This middle section of a small servo's case carries the motor, the sensor and the gear train's lower supports. Heights z run from the servo's floor; y runs from the plan's centre toward the lead.

- Plan 12 x 23 mm; covers join at z 3.5 and 15.9. Four 1.2 mm screws pass at 9.2 x 20.2 mm.
- Motor, 10 x 12 mm: y -5.45, front face z 14.9, nose 3.5 mm. Its pinion reaches z 17.
- Brass bushes, pressed from above: 3.4 mm at y -0.8, bottom z 14.9; 1.6 mm at y -6.2, bottom z 17.15.
- Wheels at y -0.8, dropped from above: 7.8 mm at z 16.15, meshing with the pinion; 8.8 mm at z 19.35.
- Wheel at y -6.2, above the small bush: 8.55 mm at z 18.25.
- Bearing, 7 x 3 mm: y 5.8, top z 15.9.
- Sensor's 5 mm pilot: y 5.8, above z 9.2. Its body, 7.4 mm square, lies below, down to z 6.
- Circuit board: top z 2.8, inside the bottom cover; hold it down at its long edges.
- Lead's rubber grommet: neck 5.5 x 2.9 mm, through the +y end wall, centred on the joint at z 3.5; squeeze it there.
- Bottom cover's two keys: 1.7 mm wide, y 5.8, beside the side walls, up to z 4.5.
- Top cover's round room: 10.2 mm, y 5.8, from z 15.9 up.
- Output lug, 1.5 mm wide, radius 4.15, from z 16.1 up to its wheel at z 21.25: stop it 90° either side of +y, at 0.74 N m.
- 30,000 a year.

Everything enters from above or below, so the part can be injection moulded in glass-filled nylon with all its rooms drawn along z. At 30,000 a year that pays for the mould.

The deck is 1 mm thick, from the motor's face to the upper joint. The motor's pocket is 10.1 mm wide at the top, which leaves a film of adhesive and a wall of about 0.85 mm. Four ribs reach 0.03 mm into the motor's outline and hold it upright while the adhesive sets.

The small bush sits almost over the motor's shaft, so it needs a hood above the pinion. The hood is 0.8 mm thick and cut away 0.15 mm outside the first wheel, which drops past it and reaches the pinion.

Round the output stands a horseshoe wall, open toward the wheels. Its two legs are thickened, because they stop the lug: 0.74 N m is about 195 N there. A boss under the bearing centres the sensor's pilot.

The part in build123d (millimetres):

```python
"""Middle case."""

import math
from collections import namedtuple
from build123d import *

LENGTH = 23
WIDTH = 12
CORNER_R = 0.5
DRAFT = 0.5
WALL, INSIDE_R, FLOOR_R = 0.8, 0.4, 0.25
LOW_SEAM_Z, DECK_Z = 3.5, 15.9  # the two joints of the case
SEAM_CHAMFER = 0.15
LIP_PLAY, LIP_H = 0.05, 0.8
OUTPUT_Y = 5.8
SCREW_GRID = (9.2, 20.2)
CLEAR_D = 1.3
POST_R = 1.5
COVER_POST_R = 1.3
Gear = namedtuple("Gear", "module teeth shift backlash angle", defaults=(0, 20))
MOTOR_PINION, FIRST_WHEEL = Gear(0.15, 11, 0.4), Gear(0.15, 51, -0.4, 0.04)
SECOND_WHEEL = Gear(0.15, 56, -0.5, 0.04)
SECOND_PINION, THIRD_WHEEL = Gear(0.2, 11, 0.45), Gear(0.2, 43, -0.45, 0.03)
THIRD_PINION, OUTPUT_WHEEL = Gear(0.3, 12, 0.5), Gear(0.3, 32, -0.5, 0.025)
TIP_PLAY = 0.15  # between what turns and the plastic beside it
MAIN_Y = OUTPUT_Y - OUTPUT_WHEEL.module * (THIRD_PINION.teeth + OUTPUT_WHEEL.teeth) / 2
SECOND_Y = MAIN_Y - THIRD_WHEEL.module * (SECOND_PINION.teeth + THIRD_WHEEL.teeth) / 2
MOTOR_Y = MAIN_Y - FIRST_WHEEL.module * (MOTOR_PINION.teeth + FIRST_WHEEL.teeth) / 2
RUN_PLAY, CLOSE_PLAY = 0.05, 0.02
BORE_PLAY = 0.015
SEAT_PRESS = 0.03
DECK_PRESS, HOOD_PRESS = 0.04, 0.015  # the two knurled bushes, as turned; the knurl's crests rise beyond that and bite into the plastic
PIN_PRESS = 0.01  # a pin in its lower bush
BREAK, LEAD_IN, MOUTH_ANGLE = 0.1, 0.3, 60
MAIN_PIN_D = 1.5
SECOND_PIN_D = 0.8
END_PLAY = 0.2  # end float of the gears on a pin together
Bush = namedtuple("Bush", "outside bore length mouth knurled", defaults=(False,))
MAIN_BUSH = Bush(3.4, MAIN_PIN_D - PIN_PRESS, 1.15, BREAK, True)
HOOD_BUSH = Bush(1.6, SECOND_PIN_D - PIN_PRESS, 1, BREAK, True)
Pair = namedtuple("Pair", "wheel pinion z face length bore")
SECOND = Pair(SECOND_WHEEL, SECOND_PINION, 18.25, 0.8, 3, SECOND_PIN_D + BORE_PLAY)
LUG_W = 1.5
Bearing = namedtuple("Bearing", "bore outside width ring z")
LOWER_BEARING = Bearing(3, 7, 3, 0.65, DECK_Z - 3)
MOTOR_D = 10
MOTOR_Z = 14.9
MOTOR_NOSE_D = 3.5
GLUE_GAP = 0.1
CRUSH_R, CRUSH_L, CRUSH = 0.4, 9, 0.03  # ribs that hold it upright in the adhesive
POT_W = 7.4
POT_H = 3.2
POT_Z = 9.2
POT_PILOT_D = 5
COVER_ROOM_R = 5.1
HOOD_R, HOOD_BUSH_Z = 2.8, SECOND.z - END_PLAY / 2
HOOD_UNDER_Z = HOOD_BUSH_Z - HOOD_BUSH.length
HOOD_TOP_Z = HOOD_UNDER_Z + WALL
SHUT_OFF = 3  # draft where steel shuts on steel
STOP_WALL_Z, STOP_L = 21, 4.5
POT_RIB_PITCH, POT_BOSS_Z = 2.6, POT_Z + 0.1
FOOT_X, FOOT_Y = 4.3, -1.8  # feet and ledges that trap the board
BOARD_Z = 2
BOARD_T = 0.8
BOARD_TOP_Z = BOARD_Z + BOARD_T
WIRE_D = 1.3
NECK_W, NECK_H = 3 * WIRE_D + 2 * WALL, WIRE_D + 2 * WALL
NECK_SQUEEZE = 0.25  # the seam presses the neck's rubber onto the wires by 16 per cent
ON_BASE = (Align.CENTER, Align.CENTER, Align.MIN)
UNDER = (Align.CENTER, Align.CENTER, Align.MAX)


def level(z):
    return Plane.XY.offset(z)


def lean(height):
    """How far a drafted wall moves over a height."""
    return height * math.tan(math.radians(DRAFT))


def drafted(outline, from_z, to_z, angle=DRAFT):
    """An outline drawn up or down from one level to another, narrowing by the draft."""
    way = (0, 0, math.copysign(1, to_z - from_z))
    with BuildPart(mode=Mode.PRIVATE) as prisms:
        for face in (level(from_z) * outline).faces():
            with BuildPart() as prism:
                extrude(face, abs(to_z - from_z), way)
                draft(prism.faces().filter_by(Plane.XY, reverse=True), Plane((0, 0, from_z), z_dir=way), angle)
    return prisms.part


def seat(diameter, depth, lead_in, angle=90):
    """A flat-bottomed hole down from z = 0, with a chamfered mouth."""
    radius, flare = diameter / 2, lead_in * math.tan(math.radians(angle / 2))
    with BuildPart(mode=Mode.PRIVATE) as hole:
        with BuildSketch(Plane.XZ):
            Polygon((0, 0), (0, -depth), (radius, -depth), (radius, -lead_in), (radius + flare, 0), align=None)
        revolve(axis=Axis.Z)
    return hole.part


def case_outline():
    with BuildSketch(mode=Mode.PRIVATE) as outline:
        RectangleRounded(WIDTH, LENGTH, CORNER_R)
    return outline.sketch


def tip_d(gear):
    return gear.module * (gear.teeth + 2 + 2 * gear.shift)


def corner_pieces(radius):
    """A square with one round corner about each case screw, open toward the case's corner."""
    with BuildSketch(mode=Mode.PRIVATE) as corners:
        with GridLocations(SCREW_GRID[0] + 2 * radius, SCREW_GRID[1] + 2 * radius, 2, 2):
            RectangleRounded(4 * radius, 4 * radius, radius)
    return corners.sketch


def room_outline(post_r, inset=0.0):
    """The room inside the case's walls and between its four screw posts."""
    with BuildSketch(mode=Mode.PRIVATE) as room:
        Rectangle(WIDTH - 2 * (WALL + inset), LENGTH - 2 * (WALL + inset))
        add(corner_pieces(post_r + inset), mode=Mode.SUBTRACT)
    return room.sketch


def rounded(outline):
    """An outline with its outer corners rounded."""
    with BuildSketch(mode=Mode.PRIVATE) as soft:
        add(outline)
        offset(amount=-INSIDE_R)
        offset(amount=INSIDE_R)
    return soft.sketch


def hollow(outline, from_z, to_z):
    """A drafted room with round inside corners, from its open side to its floor."""
    with BuildPart(mode=Mode.PRIVATE) as room:
        add(drafted(rounded(outline), from_z, to_z))
        fillet(room.edges().filter_by_position(Axis.Z, to_z - BREAK, to_z + BREAK), FLOOR_R)
    return room.part


def grommet_window():
    """The opening in the lower seam, which squeezes the grommet's neck."""
    with BuildPart(mode=Mode.PRIVATE) as window:
        with BuildSketch(Plane.XZ.offset(-LENGTH / 2)):
            with Locations((0, LOW_SEAM_Z)):
                SlotOverall(NECK_W - NECK_SQUEEZE, NECK_H - NECK_SQUEEZE)
        extrude(amount=WALL + 2 * BREAK, both=True)
    return window.part


def stop_wall_outline():
    """A horseshoe that pilots the top cover. The faces of its two thick legs are the hard stops, 180 degrees apart."""
    outer_r, face_y = COVER_ROOM_R - LIP_PLAY, OUTPUT_Y - LUG_W / 2
    with BuildSketch(mode=Mode.PRIVATE) as wall:
        with Locations((0, OUTPUT_Y)):
            Circle(outer_r)
            Rectangle(2 * outer_r, LUG_W, align=(Align.CENTER, Align.MAX))
            Circle(outer_r - WALL, mode=Mode.SUBTRACT)
        with Locations((0, face_y)):
            Rectangle(2 * outer_r, STOP_L, align=(Align.CENTER, Align.MAX))
        with Locations((0, OUTPUT_Y)):
            Circle(LOWER_BEARING.outside / 2 + CLOSE_PLAY, mode=Mode.SUBTRACT)
        with Locations((0, MAIN_Y)):
            Circle(tip_d(THIRD_WHEEL) / 2 + TIP_PLAY, mode=Mode.SUBTRACT)
    return wall.sketch


def crush_rib():
    """A round rib down from z = 0, pointed where the motor meets it."""
    with BuildPart(mode=Mode.PRIVATE) as rib:
        Cylinder(CRUSH_R, CRUSH_L, align=UNDER)
        with Locations((0, 0, -CRUSH_L)):
            Cone(CRUSH_R / 4, CRUSH_R, 3 * CRUSH_R, align=UNDER)
    return rib.part


def pinion_room():
    """The bore that centres the motor's nose, and the room under the hood."""
    nose_d = MOTOR_NOSE_D + CLOSE_PLAY
    with BuildPart(mode=Mode.PRIVATE) as room:
        with Locations(Location((0, MOTOR_Y, MOTOR_Z), (180, 0, 0))):
            add(seat(nose_d, DECK_Z - MOTOR_Z, 2 * BREAK))
        with BuildSketch(level(DECK_Z)), Locations((0, MOTOR_Y)):
            Circle(nose_d / 2)
        extrude(amount=HOOD_UNDER_Z - DECK_Z, taper=SHUT_OFF)
    return room.part


side_x = WIDTH / 2 - WALL
bore_r = (MOTOR_D + GLUE_GAP) / 2
mouth_r = bore_r + lean(MOTOR_Z - LOW_SEAM_Z)
with BuildPart() as case:
    add(drafted(case_outline(), LOW_SEAM_Z, DECK_Z))
    chamfer(case.edges().group_by(Axis.Z)[0], SEAM_CHAMFER)
    with Locations((0, MOTOR_Y, LOW_SEAM_Z)):  # motor pocket
        Cone(mouth_r, bore_r, MOTOR_Z - LOW_SEAM_Z, align=ON_BASE, mode=Mode.SUBTRACT)
    with Locations((0, MOTOR_Y, MOTOR_Z)), PolarLocations(MOTOR_D / 2 + CRUSH_R - CRUSH, 4, start_angle=45):
        add(crush_rib())
    with BuildSketch(mode=Mode.PRIVATE) as sensor_room:
        add(room_outline(POST_R))
        with Locations((0, FOOT_Y + WALL / 2)):
            Rectangle(WIDTH, LENGTH, align=(Align.CENTER, Align.MAX), mode=Mode.SUBTRACT)
        with Locations((0, MOTOR_Y)):
            Circle(mouth_r + WALL, mode=Mode.SUBTRACT)
    add(hollow(sensor_room.sketch, LOW_SEAM_Z, MOTOR_Z), mode=Mode.SUBTRACT)

    with BuildSketch(mode=Mode.PRIVATE) as bearing_boss:  # it joins the end wall and its two posts
        with Locations((0, OUTPUT_Y)):
            Circle(LOWER_BEARING.outside / 2 + WALL)
        with Locations((0, OUTPUT_Y + POT_RIB_PITCH / 2)):
            Rectangle(WIDTH - WALL, (LENGTH - WALL - POT_RIB_PITCH) / 2 - OUTPUT_Y, align=(Align.CENTER, Align.MIN))
    add(drafted(bearing_boss.sketch, MOTOR_Z, LOWER_BEARING.z - WALL))
    boss_r = POT_PILOT_D / 2 + WALL
    with Locations((0, OUTPUT_Y, POT_BOSS_Z)):  # boss that centres the potentiometer
        Cone(boss_r, boss_r + lean(MOTOR_Z - POT_BOSS_Z), MOTOR_Z - POT_BOSS_Z, align=ON_BASE)
    rib_t = WALL + 2 * lean(MOTOR_Z - BOARD_TOP_Z)
    for inner_x, low_z in ((boss_r - WALL, POT_BOSS_Z), ((POT_W + BREAK) / 2, POT_Z - POT_H), (FOOT_X, LOW_SEAM_Z)):
        outer_x = side_x + WALL / 2
        with BuildSketch(mode=Mode.PRIVATE) as ribs:  # in three steps: they brace the boss and flank the potentiometer
            with Locations((0, OUTPUT_Y)), GridLocations(inner_x + outer_x, POT_RIB_PITCH, 2, 2):
                Rectangle(outer_x - inner_x, rib_t)
        add(drafted(ribs.sketch, MOTOR_Z, low_z))
    with BuildSketch(level(LOW_SEAM_Z)):  # feet: they enter the bottom cover and hold the board down
        with Locations(*[(0, y) for y in (FOOT_Y, OUTPUT_Y - POT_RIB_PITCH / 2, OUTPUT_Y + POT_RIB_PITCH / 2)]):
            with GridLocations(FOOT_X + side_x + LIP_PLAY, 1, 2, 1):
                Rectangle(side_x - FOOT_X - 3 * LIP_PLAY, WALL)
    extrude(amount=BOARD_TOP_Z - LOW_SEAM_Z)
    add(grommet_window(), mode=Mode.SUBTRACT)

    with BuildSketch(mode=Mode.PRIVATE) as lip:  # it locates the top cover
        add(rounded(room_outline(COVER_POST_R - LIP_PLAY, 2 * LIP_PLAY)))
        add(room_outline(COVER_POST_R - LIP_PLAY, 2 * LIP_PLAY + WALL), mode=Mode.SUBTRACT)
        with Locations((0, FOOT_Y - WALL)):
            Rectangle(WIDTH, LENGTH, align=(Align.CENTER, Align.MIN), mode=Mode.SUBTRACT)
    add(drafted(lip.sketch, DECK_Z, DECK_Z + LIP_H, 4 * DRAFT))

    with BuildSketch(mode=Mode.PRIVATE) as hood:  # over the motor pinion; the first wheel drops past it
        with Locations((0, MOTOR_Y)):
            Circle(HOOD_R)
        with Locations((0, MAIN_Y)):
            Circle(tip_d(FIRST_WHEEL) / 2 + TIP_PLAY, mode=Mode.SUBTRACT)
    add(drafted(hood.sketch, DECK_Z, HOOD_TOP_Z))
    add(pinion_room(), mode=Mode.SUBTRACT)
    with Locations((0, SECOND_Y, HOOD_TOP_Z)):
        add(seat(HOOD_BUSH.outside - HOOD_PRESS, HOOD_TOP_Z - HOOD_UNDER_Z, BREAK, MOUTH_ANGLE), mode=Mode.SUBTRACT)

    with Locations((0, MAIN_Y, DECK_Z)):
        add(seat(MAIN_BUSH.outside - DECK_PRESS, DECK_Z - MOTOR_Z, BREAK), mode=Mode.SUBTRACT)
    with Locations((0, OUTPUT_Y, DECK_Z)):
        add(seat(LOWER_BEARING.outside - SEAT_PRESS, LOWER_BEARING.width, LEAD_IN), mode=Mode.SUBTRACT)
    with Locations(Location((0, OUTPUT_Y, POT_BOSS_Z), (180, 0, 0))):
        add(seat(POT_PILOT_D + RUN_PLAY, LOWER_BEARING.z - POT_BOSS_Z, LEAD_IN), mode=Mode.SUBTRACT)
    add(drafted(stop_wall_outline(), DECK_Z - LEAD_IN, STOP_WALL_Z))
    half = (DECK_Z - LOW_SEAM_Z) / 2
    with Locations((0, 0, LOW_SEAM_Z + half)), GridLocations(*SCREW_GRID, 2, 2):  # drafted from both ends
        Cone(CLEAR_D / 2, CLEAR_D / 2 + lean(half), half, align=ON_BASE, mode=Mode.SUBTRACT)
        Cone(CLEAR_D / 2 + lean(half), CLEAR_D / 2, half, align=UNDER, mode=Mode.SUBTRACT)

result = case.part
```
